- Job: ties the eye ends of two opera-glass barrels together, carries the focus column and its thrust, and carries a folding handle.
- Datum: midway between the optical axes, front face z = 0, eyes toward +z, y up.
- At x = ±31: barrel pilot Ø23.48 x 1.3 from the front; collar pilot Ø23.48 x 0.8 from behind, under a Ø25.5 flange.
- At (0, 7.5): journal Ø8.95, 2.25 long between two Ø11 flanges; end play 0.15.
- At (47, 18.3): hinge pin Ø3.9, with a Ø8.5 washer on each side, pressed with 190 N.
- Handle axis: z = -1.8, through the pin. A Ø13 ferrule lies 16 to 24.5 mm out along it. The swing ends at 168.8° and, 240° round by way of the top and outside, at -71.2° from +x.
- Loads 61 mm from the pin: 15 N along z; 40 N against either stop.
- Dry, indoors; 300 yearly.

The handle's 15 N push along z governs the thickness. Half open, it acts 68 mm from the weakest section of the lug's 7.5 mm neck. In 2.5 mm sheet that gives 15 x 68 / 7.8 mm³ = 131 MPa; in 1.5 mm it would be 360 MPa, about where half-hard C260 brass yields. So this is 2.5 mm half-hard C260 brass, laser-cut, with bores and faces finished by milling. Annealed sheet won't do: it can yield at about 100 MPa, and the lug would bend.

That is too thick for the journal. A Ø11.5 spot face, 0.4 mm deep, leaves 2.10 mm between the flanges and so sets the 0.15 mm end play. The two pilots in each Ø23.5 hole fill 2.1 of the 2.5 mm, so they never meet.

The lug ends in a Ø9.5 round about the Ø4 pin hole and runs into the ring through fillets of 3.5 and 6 mm. Two pads, 2.8 mm wide, stop the handle. Their edges stand 6.25 mm from its axis, where a Ø13 ferrule centred 1.8 mm in front of the plate touches them.

CAD program (FreeCAD, mm):

```python
"""Rear bridge."""

import FreeCAD as App
import Part
from FreeCAD import Vector
from math import acos, atan, atan2, cos, degrees, radians, sin, sqrt

EYES = 62
COLUMN_Y = 7.5
REAR_PLATE = 2.5  # thicker, because its lug carries the handle
REAR_RING_D, REAR_BOSS_D, REAR_BLENDS = 29, 17, (15, 11)
REAR_HOLE = 23.5
HINGE = (47, 18.3)
LUG_D, LUG_W, LUG_L, LUG_SLANT, LUG_NECK_R, LUG_ROOT_RS = 9.5, 7.5, 12, 49, 3, (3.5, 6)
PAD_REACH, PAD_L, PAD_W, PAD_ROUND = 19.5, 15, 2.8, 0.5  # the handle's two stops on the ring
JOURNAL_D = 9
JOURNAL_L = 2.25
END_PLAY = 0.15
SPOT_FACE_D = 11.5
SWING = 240
LAP_AT = 1.3
FERRULE_D = 13
HINGE_HOLE = 4
FRICTION_T = 0.5
SPOT_FACE_Z = JOURNAL_L - END_PLAY
HINGE_ANGLE = degrees(atan(HINGE[1] / (HINGE[0] - EYES / 2)))  # seen from the ring; the handle swings equally far to either side
PAD_OFFSET = sqrt(FERRULE_D**2 / 4 - (LAP_AT + FRICTION_T) ** 2)  # from the handle's axis, when the ferrule lies on a pad


def corner_angle(a, b, opposite):
    """In a triangle, between the sides a and b."""
    return degrees(acos((a**2 + b**2 - opposite**2) / (2 * a * b)))


def bridge_outline(ring_d, boss_d, boss_y, blends):
    ring, boss = Vector(EYES / 2, 0, 0), Vector(0, boss_y, 0)
    span, arcs = ring - boss, []
    for blend, side in zip(blends, (1, -1)):
        near, far = boss_d / 2 + blend, ring_d / 2 + blend
        turn = atan2(span.y, span.x) + side * radians(corner_angle(near, span.Length, far))
        centre = boss + Vector(cos(turn), sin(turn), 0) * near
        on_boss = boss + (centre - boss).normalize() * (boss_d / 2)
        on_ring = ring + (centre - ring).normalize() * (ring_d / 2)
        middle = centre + ((on_boss + on_ring) * 0.5 - centre).normalize() * blend
        arcs.append([on_boss, middle, on_ring])

    # ends and middles of the arcs, clockwise from the top of the boss
    right = arcs[0] + [Vector(EYES / 2 + ring_d / 2, 0, 0)] + arcs[1][::-1]
    left = [Vector(-p.x, p.y, 0) for p in reversed(right)]
    points = right + [Vector(0, boss_y - boss_d / 2, 0)] + left + [Vector(0, boss_y + boss_d / 2, 0)]

    ends = points[::2]
    return Part.Wire([
        Part.Arc(start, middle, end).toShape()
        for start, middle, end in zip(ends, points[1::2], ends[1:] + ends[:1])
    ])


def turned_at_hinge(angle):
    return App.Placement(Vector(*HINGE, 0), App.Rotation(Vector(0, 0, 1), angle))


lug = turned_at_hinge(LUG_SLANT)


def upright_edges(shape):
    return [edge for edge in shape.Edges if edge.BoundBox.ZLength > REAR_PLATE / 2]


def nearest_to(shape, x, y):
    """Selects the upright edge nearest to a point in the lug's frame."""
    point = lug.multVec(Vector(x, y, REAR_PLATE / 2))
    return min(upright_edges(shape), key=lambda edge: (edge.CenterOfMass - point).Length)


lug_top = LUG_W - LUG_D / 2
lug_start = Vector(0, -LUG_D / 2, 0)
lug_neck = Vector(-sqrt(LUG_D**2 / 4 - lug_top**2), lug_top, 0)
lug_outline = Part.Wire([
    Part.Arc(lug_start, Vector(LUG_D / 2, 0, 0), lug_neck).toShape(),
    *Part.makePolygon([
        lug_neck,
        Vector(-LUG_L, lug_top, 0),
        Vector(-LUG_L, -LUG_D / 2, 0),
        lug_start,
    ]).Edges,
])
lug_body = Part.Face(lug_outline).extrude(Vector(0, 0, REAR_PLATE))
lug_body.Placement = lug
lug_body = lug_body.makeFillet(LUG_NECK_R, [nearest_to(lug_body, -LUG_D / 2, LUG_W / 2)])

outline = bridge_outline(REAR_RING_D, REAR_BOSS_D, COLUMN_Y, REAR_BLENDS)
bridge = Part.Face(outline).extrude(Vector(0, 0, REAR_PLATE))
bridge = bridge.cut([
    Part.makeCylinder(REAR_HOLE / 2, REAR_PLATE + 2, Vector(x, 0, -1))
    for x in (-EYES / 2, EYES / 2)
])
bridge = bridge.fuse(lug_body).removeSplitter()

for side, root_r in zip((1, -1), LUG_ROOT_RS):
    pad = Part.makeBox(
        PAD_L,
        PAD_W,
        REAR_PLATE,
        Vector(PAD_REACH - PAD_L, side * (PAD_OFFSET + PAD_W / 2) - PAD_W / 2, 0),
    )
    pad = pad.makeFillet(PAD_ROUND, upright_edges(pad))
    pad.Placement = turned_at_hinge(HINGE_ANGLE + side * SWING / 2)
    bridge = bridge.fuse(pad).removeSplitter()
    bridge = bridge.makeFillet(root_r, [nearest_to(bridge, -LUG_W, side * LUG_W / 2)])

journal = Part.makeCylinder(JOURNAL_D / 2, REAR_PLATE + 2, Vector(0, COLUMN_Y, -1))
spot_face = Part.makeCylinder(SPOT_FACE_D / 2, REAR_PLATE, Vector(0, COLUMN_Y, SPOT_FACE_Z))  # faced to size, which sets the column's end play
hinge_hole = Part.makeCylinder(HINGE_HOLE / 2, REAR_PLATE + 2, Vector(*HINGE, -1))
bridge = bridge.cut(journal).cut(spot_face).cut(hinge_hole)

result = bridge
Part.show(result)
```
